- Hinge pin for the sprung wheel arm of a service robot.
- Positions are measured from the pin's middle, along its axis.
- Two steel legs hold it in 8.0 mm reamed holes. Each leg is 3 mm thick, with its outer face at 42.3 mm.
- The arm turns on it through two oil-soaked bronze bushes, 8.0 mm bore and 8 mm long, with outer ends at 39 mm.
- Motion: about 10° in all, at every bump and ramp.
- Load: up to 300 N across the pin at either end. Side forces pass from the arm to the legs, not into the pin.
- It must stay in through vibration, yet come out with hand tools.
- Quantity: 200 a year.

Bronze bushes want a smooth, hard-wearing shaft, so the pin is C45, turned and then ground to 7.96 mm. That leaves 0.04 mm of play, enough to push it in by hand. It is blackened, which hardly changes the size.

Bending is small, because each bush sits close to its leg: 300 N × 5.8 mm / 49.5 mm³ = 35 MPa.

An E-clip at each end holds it. Clips need only pliers, and a headed pin would have to start from thicker bar. The grooves are 6 mm in diameter and 85 mm apart between their inner faces. This gives 0.4 mm of end play over the legs and keeps the thin sections outside them, where the pin isn't bent. The pin is 93 mm long, so 3.25 mm of metal backs each clip. Chamfers of 0.8 mm lead it into the bushes.

The model, in CadQuery:

```python
"""Pivot pin."""

import cadquery as cq

SIDES = (1, -1)  # the pin's two ends, along Z
PIN_D = 7.96
SUPPORT_HALF = 42.3
PIN_L, PIN_CHAMFER, PIN_GROOVE, PIN_GROOVE_W = 93, 0.8, 6, 0.75  # groove to DIN 6799
PIN_GRIP = 2 * SUPPORT_HALF + 0.4

pin = cq.Workplane("XY").circle(PIN_D / 2).extrude(PIN_L / 2, both=True)
pin = pin.faces("<Z or >Z").edges().chamfer(PIN_CHAMFER)

groove = cq.Workplane("XY").circle(PIN_D).circle(PIN_GROOVE / 2).extrude(PIN_GROOVE_W / 2, both=True)
for side in SIDES:
    pin = pin.cut(groove.translate((0, 0, side * (PIN_GRIP + PIN_GROOVE_W) / 2)))

result = pin
```
